We need the seal between a car door handle's housing and the painted door skin, 100,000 a year. It sits in a recess round the housing's rim, 1.4 mm deep and 2.8 mm wide. The rim's outer lip lands on the skin when the bolts are tight. Taking x forwards and z up, the recess's outer edge is four arcs: the rear end through (-140.5, 39), (-136.5, 0) and (-131.5, -39), the front through (139, 39), (138.5, 0) and (133.5, -39), and the long sides through z = 45 and -45 at x = 0. Its corners have a radius of 21 mm. A hard pull on the handle can lift the rim 0.43 mm, and the joint should stay closed then. Rain, car washes, -40 to 85 C. It must stay in place while the handle is carried to the door.

The seal has to follow a rim that lifts 0.43 mm, so it needs more squeeze than that. At 3 mm thick in a recess of 1.4 mm, it is squeezed by 1.6 mm, or 53 %. Soft closed-cell EPDM foam takes this with little force, so it doesn't bow the plastic rim, and it stands rain and the temperature range.

With 2 mm sheet, the joint would stay closed only while the foam is new. Of its 0.6 mm of squeeze, a lift of 0.43 mm leaves 0.17 mm, so a lasting set of 28 % of the squeeze is enough to open it, and this foam can take 50 % in a hot door. It then springs back only 0.3 mm, which leaves a gap of 0.13 mm. The sheet is therefore 3 mm thick, in a soft grade with a set of at most 50 %. Of its 1.6 mm of squeeze, 0.8 mm then still springs back, 0.37 mm more than the lift. At about 0.1 MPa the ring presses with some 170 N in all, or 0.25 N per mm of rim, which the bolts and the rim bear easily.

The ring is flat, so a steel-rule die cuts it in one stroke from self-adhesive sheet. The adhesive holds it until the bolts are tight. It is 2.5 mm wide and starts 0.1 mm inside the recess's outer edge, which leaves 0.2 mm at the inner edge. It therefore drops in without riding up on the lip, which must land on the skin to set the squeeze. The outline repeats the recess's arcs, with corners of 20.9 mm.

The part in OpenSCAD (millimetres):

```openscad
/*
Gasket, lying flat: x points forwards and y is the brief's z, up.

The face at z = 0 meets the door skin. The face at z = GASKET_T takes the adhesive; turned over, the ring doesn't fit the recess.
*/

$fn = 96;

HEIGHT = 92;
EDGE_BOW = 6;
CORNER_R = 22;
// x of each raked end at top, middle and bottom
REAR_END = [-141.5, -137.5, -132.5];
FRONT_END = [140, 139.5, 134.5];
GASKET_W = 2.5;
GASKET_T = 3; // still follows the rim's lift after a set of 50 %
RIM_LIP = 1;
ARC_STEPS = 48;

// centre of the circle through three points
function arc_centre(a, b, c) =
    let (u = b - a, v = c - a)
    a + [v.y * (u * u) - u.y * (v * v), u.x * (v * v) - v.x * (u * u)] / (2 * cross(u, v));

// counterclockwise arc from a through b, up to but without c
function arc(a, b, c) =
    let (
        m = arc_centre(a, b, c),
        r = norm(a - m),
        start = atan2(a.y - m.y, a.x - m.x),
        end = atan2(c.y - m.y, c.x - m.x),
        sweep = (end - start + 360) % 360
    )
    [for (i = [0 : ARC_STEPS - 1])
        let (t = start + sweep * i / ARC_STEPS)
        m + r * [cos(t), sin(t)]];

module outline(inset) {
    z = HEIGHT / 2 - EDGE_BOW - inset;
    levels = [z, 0, -z];
    rear = [for (i = [0 : 2]) [REAR_END[i] + inset, levels[i]]];
    front = [for (i = [0 : 2]) [FRONT_END[i] - inset, levels[i]]];
    corner_r = CORNER_R - inset;

    offset(r = corner_r)
        offset(delta = -corner_r)
            polygon(concat(
                arc(rear[2], [0, -z - EDGE_BOW], front[2]),
                arc(front[2], front[1], front[0]),
                arc(front[0], [0, z + EDGE_BOW], rear[0]),
                arc(rear[0], rear[1], rear[2])
            ));
}

module gasket() {
    linear_extrude(height = GASKET_T)
        difference() {
            outline(RIM_LIP + 0.1);
            outline(RIM_LIP + 0.1 + GASKET_W);
        }
}

gasket();
```
